Please design the centre of a yacht's steering wheel. It slides on a 24.95 mm shaft up to a 31 mm shoulder, our datum. The shaft's plain seat ends 40 aft of this; then come a 40 mm washer and an M16 nut, which must clamp the hub. An 8 mm wide key, centred 20 aft, stands 15.5 from the axis.

Six stainless rods, 14.287 in diameter and equally spaced, radiate in a plane 22 aft. Their inner ends finish 23 from the axis. Each outer end wraps 2.4 over the inside of the one-piece rim, so every rod must draw in by 3 while the rim goes on.

The wheel passes 130 Nm, and people will also lean on it. It is polished deck hardware in salt air; 200 a year.

The rods are stainless and have to be joined for good, so the hub is stainless 316 as well: turned, broached for the key, drilled on an indexed jig, welded to the rods, then polished with them.

It is 44 long, 4 more than the shaft's seat, so the washer bears on the hub. The bore is 25, with a keyway 8 wide that reaches 15.8 from the axis and clears the key's top by 0.3.

Each rod stands in a 14.5 mm radial socket. With the hub 62 across, a rod sits 8 deep, which holds it square for welding. The socket goes 11 deep, and the spare 3 lets the rod draw in while the rim passes. That leaves 7.5 between socket and bore. The keyway points midway between two rods, where 4.3 remains to the nearest socket. Chamfers of 2 take the sharp edges off both ends.

The part in CadQuery (millimetres):

```python
"""Hub. The origin is on the axis in the plane of the rods, 22 aft of the shaft's shoulder; z points aft."""

import cadquery as cq

SPOKES = 6
HUB_D = 62
HUB_L = 44
SPOKE_HOLE, SPOKE_IN, SPOKE_SLIDE = 14.5, 8, 3  # they stand in sockets, and slide in further while the rim goes on
SHAFT_D = 25
KEY_W = 8
KEYWAY_R = 15.8
SPOKE_ANGLES = [30 + 360 / SPOKES * k for k in range(SPOKES)]


def keyed_bore():
    bore = cq.Workplane("XY").circle(SHAFT_D / 2).extrude(HUB_L, both=True)
    keyway = cq.Workplane("XY").box(KEYWAY_R, KEY_W, 2 * HUB_L, centered=(False, True, True))
    return bore.union(keyway)


hub = (
    cq.Workplane("XY")
    .circle(HUB_D / 2)
    .extrude(HUB_L / 2, both=True)
    .edges("%CIRCLE")
    .chamfer(2)
    .cut(keyed_bore())
)

socket = (
    cq.Workplane("YZ", origin=(HUB_D / 2, 0, 0))
    .circle(SPOKE_HOLE / 2)
    .extrude(-(SPOKE_IN + SPOKE_SLIDE))
)
for a in SPOKE_ANGLES:
    hub = hub.cut(socket.rotate((0, 0, 0), (0, 0, 1), a))

result = hub
```
